- This block ends the upward travel of a lift carriage.
- Datum: front face of the steel cross bar that carries it, 25 mm high and 171 wide; x runs forward, y across from the middle.
- Under it hang two rubber buffers, 30 mm in diameter, each with an M8 stud 10 mm long, at x = 18.5, y = ±38.
- A 30 mm square steel stop sits between them, at x = 18.5, y = 0.
- If the drive overruns, the carriage pushes up there with 10 kN.
- At the top of travel, a notch 120 mm wide in the carriage passes round the block, and a column face comes to x = 51.
- Some grease and belt dust; indoors.
- Yearly need: 150.

The block is a short cantilever that must take a rare 10 kN push and hold two studs. A piece of S235 flat bar does this; it is sawn to 48 x 110 x 25 mm, bevelled along two edges and welded to the cross bar, whose height it matches.

The width of 110 mm covers both buffers, which span 106, and leaves 5 mm on each side in the carriage's notch. The length of 48 mm leaves 3 mm to the column.

At the root the push gives 10 kN × 18.5 mm = 185 N m. With a section modulus of 110 × 25² / 6 = 11,460 mm³ the stress in the solid bar is 16 MPa.

The weld must carry the same moment. Square edges would lie flush with the cross bar, so that fillets fit only at the two 25 mm ends. With a throat of 4 mm these would have 2 × 4 × 25² / 6 = 833 mm³ and reach 222 MPa, close to the steel's yield of 235. The block's upper and lower edges at the cross bar therefore have a bevel of 5 mm at 45°, which is filled along the whole 110 mm. Counting 3 mm of depth in each, the weld has 110 × (25³ − 19³) / (6 × 25) = 6,430 mm³, and the stress is 29 MPa. The lower weld is ground flush, as the buffers and the steel stop begin 3.5 mm from the cross bar.

The M8 threads are 12 mm deep, for studs of 10 mm. They are blind, with about 7 mm of steel left above the drill point. Both are tapped in a jig before welding, while the block is easy to hold.

CAD program (CadQuery, mm):

```python
"""Stop block, drawn upside down: z = 0 is its underside, into which the buffers screw.

The origin is the middle of that face with its bevel filled, 24 mm in front of the cross bar; x runs forward.
"""

import cadquery as cq

MAST_FACE = -138
SKIM = 3
RAIL_Y = 103
RAIL_SEAT = 11
RAIL_SHOULDER = (6, 3)
RAIL = (22, 23)
BLOCK = (40, 48, 84)
RAIL_X = MAST_FACE + RAIL_SEAT
RAIL_BAR_IN = RAIL[1] / 2 + RAIL_SHOULDER[0]
SLIDE_X = RAIL_X + BLOCK[0] - SKIM
BUFFER_Y = 38
STOP = (48, 110, 25)
STRIKER = (35, 110, 20)
STOP_BAR = (2 * (RAIL_Y - RAIL_BAR_IN), 12, STOP[2])
PITCH = {3: 0.5, 4: 0.7, 5: 0.8, 6: 1, 8: 1.25, 10: 1.5, 12: 1.75, 20: 2.5}
OVER = 0.2
SIDES = (-1, 1)


def pilot(d, depth):
    """The diameter and the full depth to which a hole is drilled first."""
    return round((d - PITCH[d]) * 10 + 0.01) / 10, depth + 3 * PITCH[d]


def tapped(d, depth):
    core, end = pilot(d, depth)
    return (
        cq.Workplane("XZ")
        .polyline([
            (0, OVER), (d / 2, OVER), (d / 2, -depth),
            (core / 2, -depth), (core / 2, -end), (0, -end - 0.3 * core),
        ])
        .close()
        .revolve(360, (0, 0, 0), (0, 1, 0))
    )


BUFFER_X = SLIDE_X - STRIKER[0] / 2
BUFFER_STUD = ("stud", 8, 10)
STOP_X = MAST_FACE + STOP_BAR[1] + STOP[0] / 2

WELD_BEVEL = 5  # at 45 degrees, along the upper and lower edges at the cross bar; filled with weld, the lower one ground flush

result = (
    cq.Workplane("XY")
    .box(*STOP)
    .translate((0, 0, -STOP[2] / 2))
    .faces("<X")
    .edges("|Y")
    .chamfer(WELD_BEVEL)
)

stud_hole = tapped(BUFFER_STUD[1], 12)
for s in SIDES:
    result = result.cut(stud_hole.translate((BUFFER_X - STOP_X, s * BUFFER_Y, 0)))
```
